On top of a pneumatic gripper, a small cover shuts the pinion's pocket against dust and steadies the upper end of its axle, which pushes sideways with up to 815 N. Counting down from the flush top face, its seat in the housing is 32 mm across and 5 mm deep over a 27 mm pocket; the 8 mm axle's tip, chamfered 0.8 mm, is 2.5 mm down, and the thrust washer beneath must be left 0.3 mm of play above its lowest position, 6.5 mm down. The only fixing point is an M5 button-head screw 19.5 mm from the centre, its 9.5 mm head sunk in a 10 mm counterbore 3 mm deep. The run is 800 a year.

The side load passes from the axle to the seat, so both fits must be concentric. The rim, 31.94 mm across, and the axle's bore, 8.03 mm, are turned in one chucking from 6061-T6. The axle bears on only 2.5 mm of the bore's length, at 815 / (8 × 2.5) = 41 MPa, which this aluminium carries.

A 20 mm boss reaches 6.2 mm down and sets the washer's play. The bore is 4.3 mm deep, so 1.9 mm of metal closes it above and the axle's tip has 0.6 mm to spare.

The screw stands outside the rim, so its head has to do the holding. A scallop 3 mm deep, on the counterbore's own 10 mm circle, lets the head overlap the rim. That keeps the cover down and stops it turning. Two 3 mm holes, 21 mm apart, take a pin tool to turn it into line. Milling adds the scallop and holes, and the cover is anodised.

CAD program (build123d, mm):

```python
"""Pinion cover. Carries the top of the axle. Origin: middle of the top face."""

import math
from build123d import *

DRILL_ANGLE = 140
BREAK = 0.4  # broken edges and lead-ins
SLIP = 0.06  # off the diameter of what is pushed into a seat
HEIGHT = 76.5
PINION_H = 12
POCKET_Z = 56
AXLE_D = 8
WASHER_T = 1
END_PLAY = 0.3
PINION_Z = POCKET_Z + WASHER_T
COVER_D, COVER_T, COVER_BOSS_D, COVER_AXLE_D, COVER_BORE = 32, 5, 20, AXLE_D + SLIP / 2, 4.3
COVER_H = HEIGHT - (PINION_Z + PINION_H + WASHER_T + END_PLAY)
COVER_PIN_X, COVER_PIN_D, COVER_PIN_DEPTH = 10.5, 3, 3  # for the pin tool
COVER_SCREW_X = 19.5
COVER_CBORE_D = 10
COVER_CBORE = 3
DOWN = (Align.CENTER, Align.CENTER, Align.MAX)
BASE = Plane((0, 0, 0), x_dir=(1, 0, 0), z_dir=(0, 0, -1))


def point(d):
    """Height of a drill's point."""
    return d / 2 / math.tan(math.radians(DRILL_ANGLE / 2))


def half_section(outline):
    """The sketch to revolve about Z, from corners given as (diameter, z)."""
    with BuildSketch(Plane.XZ) as sketch:
        with BuildLine():
            Polyline([(d / 2, z) for d, z in outline], close=True)
        make_face()
    return sketch.sketch


def hole(*steps, mouth, flat=False):
    """A stepped hole down from z = 0, steps as (diameter, depth); countersunk to mouth, and ending in the drill's point."""
    top = -(mouth - steps[0][0]) / 2
    outline = [(0, 0), (mouth, 0)] if top else [(0, 0)]
    for d, depth in steps:
        outline += [(d, top), (d, -depth)]
        top = -depth
    with BuildPart() as tool:
        revolve(half_section([*outline, (0, top if flat else top - point(steps[-1][0]))]), Axis.Z)
    return tool.part


def rims(part, d, *levels):
    """The circular edges of that diameter at those heights."""
    return [e for e in part.edges().filter_by(GeomType.CIRCLE) if abs(2 * e.radius - d) < 1e-3 and any(abs(e.arc_center.Z - z) < 1e-3 for z in levels)]


d = COVER_D - SLIP
with BuildPart() as cover:
    Cylinder(d / 2, COVER_T, align=DOWN)
    Cylinder(COVER_BOSS_D / 2, COVER_H, align=DOWN)
    chamfer(rims(cover, d, 0, -COVER_T), BREAK)
    with Locations(BASE.offset(COVER_H)):
        add(hole((COVER_AXLE_D, COVER_BORE), mouth=AXLE_D + 2 * BREAK, flat=True), mode=Mode.SUBTRACT)
    with PolarLocations(COVER_PIN_X, 2):
        add(hole((COVER_PIN_D, COVER_PIN_DEPTH), mouth=COVER_PIN_D + BREAK), mode=Mode.SUBTRACT)
    with Locations((COVER_SCREW_X, 0)):  # the screw's head lies in this scallop, and holds and clocks the cover
        Cylinder(COVER_CBORE_D / 2, COVER_CBORE, align=DOWN, mode=Mode.SUBTRACT)

result = cover.part
```
